Where a robot's upper arm is screwed to its shoulder joint, an open groove lets a spanner reach the screws. This part closes the groove against splashes (IP54) and frying oil.

Measured from the rim of the joint's neck, along the arm:

- 0.2 to 2.2 mm: a land, 111 mm in diameter.
- 2.2 to 7.2 mm: the open groove, 88.5 mm at its floor. The heads of 14 M4 screws stand in it, out to 106 mm across.
- 7.2 to 9.7 mm: a second land, 111 mm.
- 9.7 mm: a shoulder. It and the neck's rim are 114 mm across.

The two sides do not turn against each other. The part must stay put when wiped, must not sag into the groove, and must come off without tools for service. 2,000 a year.

Nothing moves here, so rubber can seal directly on both sides. The band is moulded in NBR for the oil. It spans both lands and fills the room between rim and shoulder. Free, it is 10.5 mm wide for 9.7 mm, a squeeze of 8% that seals both end faces.

A plain band would bridge 5 mm of open groove, where a cloth could push it in or roll it off. So it has a rib inside, standing 1 mm deeper than the seat. Once fitted, it clears the screw heads by over 1 mm. The rib is 5.4 mm wide for the 5 mm groove. It wedges there, keeps the band in place and stiffens it where nothing supports it.

The bore is 109.8 mm, stretched by about 1% on the lands, so it holds without glue and can be rolled off. The outside is moulded to 114 mm, and once stretched on it stands about 0.6 mm proud of its neighbours.

The part in CadQuery (millimetres):

```python
"""Shoulder link band."""

import cadquery as cq

HEX_WASHER = {3: (6, 0.6), 4: (8, 0.8)}  # ISO 10673 S, captive: diameter, thickness
SPANNER_GAP = {3: 4.7, 4: 5}  # an open spanner is 4 thick
SPIGOT = 3  # an output flange enters its neck so far
RING_WALL = 1.5  # sliding rings and bands
BAND_STRETCH = 1.2
LINK_LAND, LINK_BAND_RIB, LINK_BAND_SQUEEZE = 2.5, 1, 0.08  # a link's band: its seat behind the spanner groove, its rib in that groove, and the share by which both are wider than their room


class Module:
    """One size of joint. Its frame: z along the axis toward the cap, x along the neck, the origin where the two meet."""

    def __init__(self, d, screw):
        self.d = d  # collar and neck
        self.screw = screw  # thread of coupling and gear screws

    r = property(lambda m: m.d / 2)
    land_r = property(lambda m: m.r - RING_WALL)  # ring and band lie on this
    engaged = property(lambda m: m.screw + 2)  # a coupling screw's thread
    plate = property(lambda m: m.engaged - HEX_WASHER[m.screw][1])  # keyhole plate
    gap = property(lambda m: SPANNER_GAP[m.screw])


SHOULDER = Module(d=114, screw=4)


def ring_outline(inner, outer, low, high, edge):
    """A ring's section between two radii, with chamfered corners."""
    return [(inner + edge, low), (outer - edge, low), (outer, low + edge), (outer, high - edge), (outer - edge, high), (inner + edge, high), (inner, high - edge), (inner, low + edge)]


def link_shoulder(m):
    return m.plate + m.gap + LINK_LAND


def make_link_band(m):
    """Drawn as moulded. z = 0 is the face on which the arm is screwed down, 3 mm inside the neck's rim, and +z runs along the arm. It is stretched onto a land on each side of the spanner groove and squeezed between the neck's rim and the link's shoulder.
    Its rib is wedged into the groove, which keeps it in place and stiffens it there."""
    seat, rib, edge = m.land_r - BAND_STRETCH / 2, m.land_r - BAND_STRETCH / 2 - LINK_BAND_RIB, 0.3
    free = lambda low, high: (low - LINK_BAND_SQUEEZE * (high - low) / 2, high + LINK_BAND_SQUEEZE * (high - low) / 2)
    (low, high), (rib_low, rib_high) = free(SPIGOT, link_shoulder(m)), free(m.plate, m.plate + m.gap)
    return (
        cq.Workplane("XZ")
        .polyline(ring_outline(seat, m.r, low, high, edge)).close()
        .revolve(360, (0, 0, 0), (0, 1, 0))
        .union(
            cq.Workplane("XZ")
            .polyline(ring_outline(rib, m.land_r, rib_low, rib_high, edge)).close()
            .revolve(360, (0, 0, 0), (0, 1, 0))
        )
    )


result = make_link_band(SHOULDER)
```
